An indoor service robot drives on two wheels. Each wheel's gear motor hangs on a sprung rocker, and this part joins motor and rocker. Datum: the motor's axis at its mounting face; sizes in mm.

- Motor: 42 diameter, with a pilot 25 across and 2.5 high, and four M4 threads on a 35 circle at 45°.
- Rocker: a bent channel of 3 mm steel. The outside of its outer leg lies in the plane of the motor face, from 30 to 115 ahead of the axis and from 2 to 22.5 below it. The top 6 are rounded by the bend.
- Chassis plate: its top is 25 below the axis on a level floor. From 59 ahead of the axis rearward it is cut away under motor and bracket, so that the rocker can droop by 3.9°.
- Tyre: its inner side is 6 outboard of the motor face.
- Load where the tyre meets the floor, 75 below and 26 outboard: 130 N upward, with 90 N sideways in tight turns.
- Dry indoor floors.
- 200 a year.

The motor's face and the outside of the rocker's leg lie in one plane, so a flat plate joins them and needs no bend. It is laser-cut from 3 mm S355 and welded to the leg, which it overlaps by 40 mm. Three millimetres also stay clear to the tyre.

The load mostly twists the plate between motor and rocker, where it is 41 mm high. The torque is 130 × 26 + 90 × 75 = 10.1 N m, and 3 × 10,100 / (41 × 3²) gives 82 MPa in shear. S355 yields at about 205.

A 25.3 mm hole takes the motor's pilot and centres it. Four 4.5 mm holes let the M4 screws follow. The lower edge runs straight, level with the rocker's, so nothing hangs closer to the chassis plate. The upper edge slopes from 22.5 mm above the axis down to the top of the rocker. Corners are rounded by 4 mm.

CAD program (CadQuery, mm):

```python
"""Motor bracket. About the motor's axis, which lies along z; x points to the rear and y up. Its tail is welded to the rocker's outer leg."""

import cadquery as cq

SIDES = (1, -1)  # the two signs of a mirrored place
CORNERS = [(u, v) for u in SIDES for v in SIDES]
CLEAR = {2.2: 2.5, 2.9: 3.3, 3: 3.4, 4: 4.5, 5: 5.5, 6: 6.6, 8: 9}  # clearance holes by screw size
WHEEL_D = 150
MOTOR_PILOT = 25
MOTOR_PCD = 35
MOTOR_HOLES = [(u * MOTOR_PCD / 8 ** 0.5, v * MOTOR_PCD / 8 ** 0.5) for u, v in CORNERS]
ROCKER_T = 3
ROCKER_LOW = 52.5
ROCKER_Y = (-115, -30)
BRACKET_LAP = 40

low, tail = ROCKER_LOW - WHEEL_D / 2, ROCKER_Y[1] - BRACKET_LAP
bracket = (
    cq.Workplane("XY")
    .polyline([(tail, low), (-low, low), (-low, -low), (low, -low), (tail, -2)])
    .close()
    .extrude(ROCKER_T)
    .edges("|Z")
    .fillet(4)
    .faces(">Z")
    .workplane(origin=(0, 0, 0))
    .hole(MOTOR_PILOT + 0.3)
    .pushPoints(MOTOR_HOLES)
    .hole(CLEAR[4])
)

result = bracket
```
